The knob on a rover's latching stop switch must be easy to hit with a hand, yet bumps must not press it. Datum: the top of the switch box's lid, on the switch's axis, with the switch released.

- Plunger: 6 mm across, with a shoulder at 18.1 mm and an M4 stud rising 5.5 mm above it. It weighs 5 g and moves down 2.5 mm. The switch latches at 6 N.
- A fixed ring nut surrounds the plunger: 21.5 mm across up to 4 mm high, then a 16 mm sleeve up to 10 mm.
- The knob must cover the sleeve's top and must never touch the nut, even when fully pressed.
- A vertical shock of 25 g must not trip the switch.
- It must stand out by colour from black and blue surroundings.
- 20 a year.

Shock decides the mass. At 25 g, 6 N allows 6/(25 × 9.81) = 24 g, of which the plunger takes 5. The knob must stay under 19 g.

I turn it from 6061 bar, 23 mm high, with a 25 mm cap over a 19.5 mm neck. A bore of 16.3 mm, 11 mm deep, slips over the sleeve and takes out weight. About 5.8 cm³ remains, or 16 g, so the switch trips at 29 g. The same knob in brass would weigh 49 g and fail.

The bore's floor sits on the plunger's shoulder, with an M4 thread 7 mm deep for the stud. That puts the lower edge 7.1 mm above the lid. Pressed by 2.5 mm it stops 0.6 mm above the nut's ring, so the switch bottoms first. The cap's top edge is rounded by 3.5 mm for the palm. Gold anodising makes it stand out; the thread is masked.

The model, in CadQuery:

```python
"""Stop knob. Z = 0 is its lower edge, 7.1 mm above the lid with the switch released."""

import cadquery as cq

CORE = {2.2: 1.7, 2.9: 2.3, 3: 2.5, 4: 3.3, 5: 4.2}
PITCH = {3: 0.5, 4: 0.7, 5: 0.8}
KNOB_D = 25
KNOB_NECK_D = 19.5
KNOB_H = 23
KNOB_CAP_H = 9
SLEEVE_D = 16
KNOB_SKIRT = 11
KNOB_THREAD = 7


def turned(profile):
    """A half section (radius, Z) revolved about Z."""
    return cq.Workplane("XZ").polyline(profile).close().revolve(360, (0, 0, 0), (0, 1, 0))


def tapped(z, m, depth):
    """The cutter for a blind tapped hole up from z that ends in the drill's point."""
    core = CORE[m]
    end = z + depth + 4 * PITCH[m]
    return turned([(0, z), (m / 2, z), (m / 2, z + depth), (core / 2, z + depth), (core / 2, end), (0, end + 0.3 * core)])


neck, cap, skirt, under = KNOB_NECK_D / 2, KNOB_D / 2, SLEEVE_D / 2 + 0.15, KNOB_H - KNOB_CAP_H
knob = (
    turned([(skirt + 0.3, 0), (neck - 0.3, 0), (neck, 0.3), (neck, under), (cap, under + 1.5), (cap, KNOB_H), (0, KNOB_H), (0, KNOB_SKIRT), (skirt, KNOB_SKIRT), (skirt, 0.3)])
    .edges(">Z")
    .fillet(3.5)
    .edges("%CIRCLE")
    .filter(lambda e: abs(e.Center().z - (under + 1.5)) < 0.01)
    .fillet(2)
    .cut(tapped(KNOB_SKIRT, 4, KNOB_THREAD))
)

result = knob
```
